Please design the pusher that passes a finger's press to a small switch inside a mains tester. Heights are in mm from the panel's face, negative inward. A closed flexible film lies above it, with its underside at −0.65. The panel below the film reaches down to −2.5 and has an 11 square opening with 1.5 corner radii. The switch's round plunger is 2.5 across and ends at −2; it widens to 4 at −5. It moves 0.3, has its own stops both ways and springs back. Normal presses are around 5 N, off centre as often as not. The pusher may not jam, fall out or hold the film up at rest. The next one is 20 away.

The switch already has a spring and stops, so the pusher only needs to ride on its plunger. It presses on with four crush ribs, in a 5 mm boss that takes 2.2 mm of the plunger.

The head is 10.5 mm square and has 0.25 mm of play on each side in the opening. That is enough to move freely, and the opening's edge steadies it when pressed off centre. Its top lies 0.05 mm under the film, so the film stays flat at rest.

A flange 13 mm square sits below the panel and overlaps the opening by 1 mm all round, so the key can't come out. At rest it hangs 0.5 mm clear of the panel, and the switch's own stop, not the flange, sets the height.

PA6 V0 suits crush ribs and sliding, and moulding gives them without further work. The underside is hollowed out to leave a roof and walls of about 1.3 mm, against sink marks.

The model, in build123d:

```python
"""Key."""

from build123d import *

WALL = 2.5
DRAFT = 1
FOIL_T = 0.5
MEMBRANE_T = 0.15
SHAFT_FLAT = 1.5
RIB_W, RIB_GRIP, PLAY = 0.8, 0.25, 0.2
KEY_W = 10.5
KEY_PLAY = 0.5
KEY_FLANGE = 1.2
KEY_TOP, KEY_FOOT = -FOIL_T - MEMBRANE_T - 0.05, -WALL - KEY_PLAY
PLUNGER_D, PLUNGER_TOP = 2.5, -2


def shaft_section(d, flat=SHAFT_FLAT):
    with BuildSketch() as section:
        Circle(d / 2)
        if flat:
            with Locations((flat, 0)):
                Rectangle(d, 2 * d, mode=Mode.INTERSECT)
    return section.sketch


def ribbed_bore(d, flat):
    """A seat that clears its shaft and grips it with four crush ribs."""
    with BuildSketch() as bore:
        add(shaft_section(d + PLAY, flat))
        with PolarLocations(0, 2, angular_range=180):
            Rectangle(2 * d, RIB_W, mode=Mode.SUBTRACT)
        add(shaft_section(d - RIB_GRIP, flat))
    return bore.sketch


with BuildPart() as key:
    with BuildSketch(Plane.XY.offset(KEY_FOOT)):
        RectangleRounded(KEY_W, KEY_W, 1.25)
    extrude(amount=KEY_TOP - KEY_FOOT, taper=DRAFT)
    fillet(key.edges().group_by(Axis.Z)[-1], 0.4)
    with BuildSketch(Plane.XY.offset(KEY_FOOT)):
        RectangleRounded(KEY_W + 2.5, KEY_W + 2.5, 2)
    extrude(amount=-KEY_FLANGE)
    with BuildSketch(Plane.XY.offset(PLUNGER_TOP)):
        RectangleRounded(KEY_W - 2.6, KEY_W - 2.6, 0.5)
        Circle(2.5, mode=Mode.SUBTRACT)
        add(ribbed_bore(PLUNGER_D, 0))
    extrude(amount=-4, mode=Mode.SUBTRACT)

result = key.part
```
